Two equal spur gears pass a robot's tool drive from one shaft to another, 100 mm away, at up to 35 N m and 1,900 rpm in oil. Each is pressed on a 17.01 mm shaft with a 5 mm key, against the inner ring of a 17 × 35 mm ball bearing, and the shaft ends 17.5 mm from that ring with an M6 thread for a clamping washer of 24 mm. The bearing's housing ends flush with the ring, the gears turn in round rooms of 110 mm, and 3,000 are wanted a year.

A ratio of one over 100 mm gives 50 teeth at module 2, and a tip diameter of 104 mm, 3 mm clear of the room's wall.

At 35 N m the teeth carry 35 / 0.05 = 700 N, or about 53 MPa at the root over the 16 mm face. The centre distance sets the size, then, and not strength. Speed sets the quality: the pitch line runs at 10 m/s, so the 16MnCr5 teeth are hobbed, case hardened and ground on the flanks.

A hub of 24 mm stands out 2 mm toward the bearing. It presses on the inner ring alone and keeps the gear's flat side off the standing housing.

The whole gear is 18 mm long, half a millimetre more than the shaft's end, so that the washer clamps the gear and not the shaft. The bore is 16.98 mm, which makes it 0.03 mm tight. That presses with about 160 MPa, and at a friction of 0.1 the cold gear needs some 14 kN, more than the 10 kN of an M6 screw of class 8.8. So the gear is warmed to 150 °C first: the bore opens by 0.025 mm, and the M6 thread can draw it on.

The model, in FreeCAD:

```python
"""Transfer gear. Its axis is z; the bearing's inner ring ends at z = 88, and the gear runs from there to z = 106."""

import math
import FreeCAD as App
import Part
from FreeCAD import Vector

LEAD = 0.5
TIGHT = 0.02
BACKLASH = 0.12
KEY_WIDTH, KEY_HUB = 5, 2.3
WRIST_MODULE = 2
TEETH = 100 // WRIST_MODULE
START, TEETH_START, END = 88, 90, 106
HUB_RADIUS = 24 / 2
SHAFT = 17
BORE_RADIUS = (SHAFT - TIGHT) / 2


def polar(radius, angle, z=0):
    return Vector(radius * math.cos(math.radians(angle)), radius * math.sin(math.radians(angle)), z)


def line(a, b):
    return Part.LineSegment(a, b).toShape()


def arc(a, b, c):
    return Part.Arc(a, b, c).toShape()


def spun(profile):
    """A profile of corners (radius, z) revolved about the z axis."""
    points = [Vector(r, 0, z) for r, z in profile]
    face = Part.Face(Part.makePolygon(points + points[:1]))
    return face.revolve(Vector(0, 0, 0), Vector(0, 0, 1), 360)


def tooth_flank(module, teeth):
    """(radius, degrees from the middle of the gap) at the root and at five points up a 20 degree involute flank."""
    pitch = module * teeth / 2
    base, root = pitch * math.cos(math.radians(20)), pitch - 1.25 * module

    def half_gap(r):
        roll = math.acos(min(base / r, 1))
        return math.degrees((math.pi * module / 2 + BACKLASH) / (2 * pitch) + math.tan(roll) - roll
                            - math.tan(math.radians(20)) + math.radians(20))

    heel = root + 0.3 * module
    radii = [heel + (pitch + module - heel) * k / 4 for k in range(5)]
    return [(root, half_gap(heel) - math.degrees(0.28 * module / root)), *[(r, half_gap(r)) for r in radii]]


def gap_edges(flank, turn, z):
    """The edges down one flank, across the root and up the next flank."""
    low, high = ([polar(r, turn + side * a, z) for r, a in flank] for side in (-1, 1))
    return [
        arc(low[5], low[4], low[3]),
        arc(low[3], low[2], low[1]),
        line(low[1], low[0]),
        line(low[0], high[0]),
        line(high[0], high[1]),
        arc(high[1], high[2], high[3]),
        arc(high[3], high[4], high[5]),
    ]


def toothed_wheel(module, teeth, start, end):
    flank, step = tooth_flank(module, teeth), 360 / teeth
    tip, open_by = flank[-1]
    edges = []
    for k in range(teeth):
        edges.append(arc(*[polar(tip, k * step + side * (step / 2 - open_by), start) for side in (-1, 0, 1)]))
        edges += gap_edges(flank, (k + 0.5) * step, start)
    return Part.Face(Part.Wire(edges)).extrude(Vector(0, 0, end - start))


wheel = toothed_wheel(WRIST_MODULE, TEETH, TEETH_START, END)

hub = spun([
    (0, START),
    (HUB_RADIUS - LEAD, START),
    (HUB_RADIUS, START + LEAD),
    (HUB_RADIUS, TEETH_START),
    (0, TEETH_START),
])

# the bore, chamfered at both ends
bore = spun([
    (0, START),
    (BORE_RADIUS + LEAD, START),
    (BORE_RADIUS, START + LEAD),
    (BORE_RADIUS, END - LEAD),
    (BORE_RADIUS + LEAD, END),
    (0, END),
])

keyway = Part.makeBox(SHAFT / 2 + KEY_HUB, KEY_WIDTH, END - START, Vector(0, -KEY_WIDTH / 2, START))

result = wheel.fuse(hub).removeSplitter().cut(bore).cut(keyway).removeSplitter()
Part.show(result)
```
